Design the output shaft of a motor that drives a gear pump through a flat tang. The datum is the motor's mounting face.

In front of it, the shaft stands out 15 mm at 8 h6, with a centred cross slot 4 mm wide and 6 mm deep for the pump's 3.9 mm tang. A DIN 471 circlip, 0.8 mm thick, lies between 0.3 and 1.1 mm in front of the face and holds 25 N of bearing preload.

Behind the face, two bearings of 8 mm bore sit at 0 to 5 and 45 to 50 mm; their inner rings must slide on. An aluminium hub with a 7.97 mm bore grips the shaft from 51.8 to its stop at 59 mm. Two opposite M4 set screws, 55.7 mm behind the face, stand 37° counter-clockwise from the slot, seen from the pump, in the pressing fixture.

Torque reaches 1.9 N m either way, at up to 8,650 rpm. Quantity: 1,500 a year.

The slot decides the material. The tang pushes each prong with 1.9 N m / 4.6 mm = 413 N, about 3 mm above the slot's floor. The prong's section modulus is 2.3 mm³, so its root sees 540 MPa. Soft stainless 420 would yield, but hardened it holds. The slot's corners are sharp, and fatigue there remains to be tested.

The shaft is turned from bar, slotted and flatted while soft, hardened, then ground to between 7.991 and 7.995 mm over its 74 mm length. Those limits lie within h6 and make it 0.021 to 0.025 mm tight in the hub. The model has the upper one. A normal-class 8 mm bearing bore may be as small as 7.992 mm, which is 0.003 mm tight on the largest shaft, and h6 ends at 7.991 mm, so a smaller shaft would leave only 0.001 mm for grinding. The bearings' designer is therefore asked for class 5, whose bores are 7.995 to 8.000 mm. The inner rings then have 0 to 0.009 mm of clearance, and slide on.

The circlip groove is 7.6 mm across and 0.9 mm wide, with its front flank at 1.1 mm, where the preload holds the clip. Two flats lie 3.3 mm from the axis, 37° round from the slot. They are 4.5 mm long and as wide, which gives the screws some room for error. Both ends have 0.4 mm chamfers for pressing and for entering the pump.

The model, in OpenSCAD:

```openscad
// Shaft. The tang's slot runs along x; the two flats line up with the hub's set screws.
//
// z = 0 lies 60 mm behind the mounting face, and +z points to the pump.

$fn = 96;
eps = 0.01;

BODY_L = 60;
HUB_FLOOR = 1;
GRUBS = 2;
GRUB_Z = 4.3;
SHAFT_D = 8;
SHAFT_OUT = 15;
TIP_CHAMFER = 0.4;
TANG_W = 4;  // slot for the pump's flat tang
TANG_DEPTH = 6;
JOURNAL_D = SHAFT_D - 0.005;  // upper grinding limit, the lower is 7.991; class 5 inner rings, with bores of 7.995 or more, slide on
FLAT_AT = 3.3;
FLAT_L = 4.5;
GROOVE_D = 7.6;  // DIN 471 for an 8 mm shaft
GROOVE_W = 0.9;
CLIP_T = 0.8;
SHIM_T = 0.3;
SHAFT_TOP = BODY_L + SHAFT_OUT;
CLIP_Z = BODY_L + SHIM_T;
GROOVE_Z = CLIP_Z + CLIP_T - GROOVE_W;  // the preload holds the clip on the groove's front flank
TANG_ANGLE = 83;
NOTCH_ANGLE = -60;
FLAT_ANGLE = NOTCH_ANGLE - TANG_ANGLE;

rim = JOURNAL_D / 2;
floor = GROOVE_D / 2;

module half() {
    polygon([
        [0, HUB_FLOOR],
        [rim - TIP_CHAMFER, HUB_FLOOR],
        [rim, HUB_FLOOR + TIP_CHAMFER],
        [rim, GROOVE_Z],
        [floor, GROOVE_Z],
        [floor, GROOVE_Z + GROOVE_W],
        [rim, GROOVE_Z + GROOVE_W],
        [rim, SHAFT_TOP - TIP_CHAMFER],
        [rim - TIP_CHAMFER, SHAFT_TOP],
        [0, SHAFT_TOP]
    ]);
}

module shaft() {
    difference() {
        rotate_extrude() half();

        translate([-SHAFT_D, -TANG_W / 2, SHAFT_TOP - TANG_DEPTH])
            cube([2 * SHAFT_D, TANG_W, TANG_DEPTH + eps]);

        for (i = [0 : GRUBS - 1])
            rotate([0, 0, FLAT_ANGLE + i * 360 / GRUBS])
                translate([FLAT_AT, -SHAFT_D / 2, GRUB_Z - FLAT_L / 2])
                    cube([rim, SHAFT_D, FLAT_L]);
    }
}

shaft();
```
